This part closes the side of a slim robot forearm; the same one should fit left and right, 800 a year. The whole forearm has to enter a round 150 mm machine opening, so nothing may lie more than 75 mm from its long axis.

The cast side face is flat and 42 mm from that axis. With X measured forward from the wrist's tilt axis, it runs from −195, ends in a radius of about 36 mm round the tilt axis, and is about 80 mm high. M3 threads are at X 32 and −186 on the middle line, at −6 (31.5 mm up and down), −76 (35 mm) and −148 (34 mm). Pulleys at X 0 and −114 stand 12 mm above the face. A 1.5 mm foam seal goes under the edge, squeezed to 1 mm.

Towards the rear the forearm becomes a round root of 46 mm radius. Expect scrapes against machine doors.

Width is scarce, so the cover is shallow: 15 mm from rim to flat outside, which puts it 58 mm from the forearm's axis. With a 2.5 mm wall the inside clears the pulleys by 1.5 mm.

It is moulded in PC-ABS and painted. The shape is the same above and below the middle line, so it can be turned over for the other side.

At the rear the forearm narrows to its round root, and a full-length cover would taper to an edge too thin to fill. I cut its rear corners back at a slant and leave a blunt tongue round the last screw. A film gate feeds the long, thin shape.

Eight screws sit in notches open to the edge, on seats 3 mm above the rim, so the heads are recessed from doors. Only the rearmost stands about 2 mm proud, where the cover is narrower. Ø6 pads pass through the foam and set its squeeze.

The part in CadQuery (millimetres):

```python
"""Forearm cover."""

import math
import cadquery as cq

COVER_WALL = 2.5
GASKET = 1
FOREARM_ROOT = -195
FOREARM_SPLIT = 42
FOREARM_ROWS = [(-197, -46, 46, 46, 2, 2), (-192, -46, 46, 46.5, 2.05, 2.05), (-172, -45, 45, 50, 2.7, 2.7), (-147, -44, 44, 58, 4, 4), (-76, -43, 43, 58, 4.6, 4.6), (0, -38.5, 38.5, 58, 5.2, 5.2)]
FOREARM_SCREWS = [(32, 0, 0), (-6, 31.5, 88), (-76, 35, 88), (-148, 34, 92), (-186, 0, 180), (-148, -34, 268), (-76, -35, 272), (-6, -31.5, 272)]
FOREARM_COVER_END = [(-194.5, 9.5, 14), (-138, 60, 1)]  # x, z, radius: cut back where it would run out too thin to mould


def span(values, a):
    """The index of the last of the rising values that is not over a, short of the final one."""
    return min(max(sum(v <= a for v in values) - 1, 0), len(values) - 2)


def running(lengths):
    """The running total of the lengths, from 0."""
    totals = [0]
    for length in lengths:
        totals.append(totals[-1] + length)
    return totals


def quarter(r, w, n, over, lean):
    """Points (extent, y) from the parting to the widest line: a superellipse with draft, cut `over` from a barrel's axis."""
    points = []
    for k in range(301):
        t = math.pi / 2 * (1 - math.cos(math.pi * k / 300)) / 2
        y = w * math.sin(t) ** (2 / n)
        reach = (r - lean * y) * max(math.cos(t), 0) ** (2 / n) * (k < 300)
        if reach <= over:
            return points + [(0, last[1] + (y - last[1]) * (last[0] - over) / (last[0] - reach))]
        points.append((math.sqrt(reach ** 2 - over ** 2), y))
        last = reach, y


def between(rows, a):
    """The row at a, on curves that pass through the given rows and never overshoot them."""
    steps = [q[0] - p[0] for p, q in zip(rows, rows[1:])]
    rates = [[(v - u) / h for u, v in zip(p, q)] for p, q, h in zip(rows, rows[1:], steps)]
    level = [1] + [0] * (len(rows[0]) - 1)
    slopes = [level, *([2 * p * q / (p + q) if p * q > 0 else 0 for p, q in zip(a_, b_)] for a_, b_ in zip(rates, rates[1:])), level]
    k = span([r[0] for r in rows], a)
    t, h = (a - rows[k][0]) / steps[k], steps[k]
    return [(1 + 2 * t) * (1 - t) ** 2 * u + t * (1 - t) ** 2 * h * p + t * t * (3 - 2 * t) * v + t * t * (t - 1) * h * q for u, v, p, q in zip(rows[k], rows[k + 1], slopes[k], slopes[k + 1])]


def sculpt(rows, wall=0.0, tip=0.45, draft=0.9, step=11):
    """A smooth body along X, symmetric about XZ. Its far end is a barrel that closes round its row, about Y. With wall: the room inside."""
    lean, stations = math.tan(math.radians(draft)), []
    for k in range(121):
        a = rows[0][0] + (rows[-1][0] - rows[0][0]) * k / 120
        row, near = between(rows, a), [between(rows, min(max(a + e, rows[0][0]), rows[-1][0])) for e in (-1, 1)]
        inset = [wall * math.hypot(1, (near[1][i] - near[0][i]) / (near[1][0] - near[0][0])) for i in (1, 2, 3)]
        stations.append((a, row[1] + inset[0], row[2] - inset[1], row[3] - inset[2], *row[4:], 0))

    a, low, high, w, n = stations[-1][:5]
    last = ((high - low) / 2 - lean * tip * w) * (1 - tip ** n) ** (1 / n)
    end = stations[-1][1:6]
    for k in range(1, 81):
        over = last * math.sin(math.pi / 2 * (1 - (1 - k / 80) ** 1.5))
        stations.append((a + over, *end, over))

    halves = [[quarter(abs(s[i]), s[3], s[i + 3], s[6], lean) for i in (1, 2)] for s in stations]
    keys = [(s[0], -low[0][0], high[0][0], low[-1][1]) for s, (low, high) in zip(stations, halves)]
    run = running(math.hypot(q[0] - p[0], max(abs(v - u) for u, v in zip(p[1:], q[1:]))) for p, q in zip(keys, keys[1:]))
    count, wires = max(round(run[-1] / step), 12), []
    for k in range(count + 1):
        i = span(run, run[-1] * k / count)
        t = (run[-1] * k / count - run[i]) / (run[i + 1] - run[i])
        s = [u + (v - u) * t for u, v in zip(stations[i], stations[i + 1])]
        low, high = (quarter(abs(s[j]), s[3], s[j + 3], s[6], lean) for j in (1, 2))
        fine = [(-u, y) for u, y in low] + high[-2::-1]
        arc = running(math.dist(p, q) for p, q in zip(fine, fine[1:]))
        spots = [(span(arc, arc[-1] * j / 18), arc[-1] * j / 18) for j in range(1, 18)]
        points = [fine[0], *(tuple(u + (v - u) * (d - arc[j]) / (arc[j + 1] - arc[j]) for u, v in zip(fine[j], fine[j + 1])) for j, d in spots), fine[-1]]
        slants = [lean * abs(s[j]) / half[0][0] for j, half in ((1, low), (2, high))]
        edges = []
        for side in (1, -1):
            edges.append(cq.Edge.makeSpline(
                [cq.Vector(s[0], side * y, u) for u, y in points],
                tangents=[cq.Vector(0, side * way, slant).normalized() * (arc[-1] / 18) for slant, way in zip(slants, (1, -1))],
                parameters=list(range(19)),
                scale=False,
            ))
        wires.append(cq.Wire.assembleEdges(edges))
    return cq.Solid.makeLoft(wires)


NOTCH, NOTCH_WALL, COVER_HOLE, COVER_PAD = 6.4, 1.5, 3.4, 6
SEAT = 3  # height of the screws' seats over the rim
RIM = FOREARM_SPLIT + GASKET


def notch(screw, width, start):
    """A drafted slot round a screw, open to the cover's edge."""
    x, z, angle = screw
    way = (math.cos(math.radians(angle)), 0, math.sin(math.radians(angle)))
    wires = []
    for h in (start, 45):
        r = width / 2 + (h - SEAT) * math.tan(math.radians(1))
        wires.append(
            cq.Workplane(cq.Plane(origin=(x, RIM + h, z), xDir=way, normal=(0, 1, 0)))
            .moveTo(0, r)
            .threePointArc((-r, 0), (0, -r))
            .lineTo(24, -r - 1)
            .lineTo(24, r + 1)
            .close()
            .val()
        )
    return cq.Solid.makeLoft(wires, True)


def cover_limit():
    """The room that the cover may fill, over its rim."""
    outline = [(x, z) for x, z, _ in FOREARM_COVER_END]
    outline += [(60, 60), (60, -60)]
    outline += [(x, -z) for x, z, _ in FOREARM_COVER_END[::-1]]
    face = cq.Face.makeFromWires(cq.Wire.makePolygon([cq.Vector(x, RIM, z) for x, z in outline], close=True))
    for x, _, radius in FOREARM_COVER_END:
        face = face.fillet2D(radius, [v for v in face.Vertices() if abs(v.X - x) < 1e-4])
    rim = face.outerWire()
    return cq.Solid.makeLoft([rim, rim.moved(cq.Location(cq.Vector(0.8, 20, 0)))], True)


def make_forearm_cover():
    outside = sculpt(FOREARM_ROWS).intersect(cover_limit())
    outside = outside.cut(*(notch(s, NOTCH, SEAT) for s in FOREARM_SCREWS))

    slab = (
        cq.Workplane(origin=(FOREARM_ROOT + 8, RIM - 1, -60))
        .box(60 - (FOREARM_ROOT + 8), 70 - (RIM - 1), 120, centered=False)
        .val()
    )
    room = sculpt(FOREARM_ROWS, COVER_WALL).intersect(slab)
    room = room.cut(*(notch(s, NOTCH + 2 * NOTCH_WALL, -2) for s in FOREARM_SCREWS))
    room = max(room.Solids(), key=lambda s: s.Volume())

    # The pads stand through the gasket on the casting, so that the screws clamp solid plastic.
    spots = [(x, z) for x, z, _ in FOREARM_SCREWS]
    pads = (
        cq.Workplane("XZ", origin=(0, RIM, 0))
        .pushPoints(spots)
        .circle(COVER_PAD / 2)
        .extrude(GASKET)
    )
    holes = (
        cq.Workplane("XZ", origin=(0, RIM + SEAT + 0.01, 0))
        .pushPoints(spots)
        .circle(COVER_HOLE / 2)
        .extrude(SEAT + GASKET + 1 + 0.01)
    )
    return (
        cq.Workplane(obj=outside.cut(room))
        .union(pads, clean=False)
        .cut(holes, clean=False)
    )


result = make_forearm_cover()
```
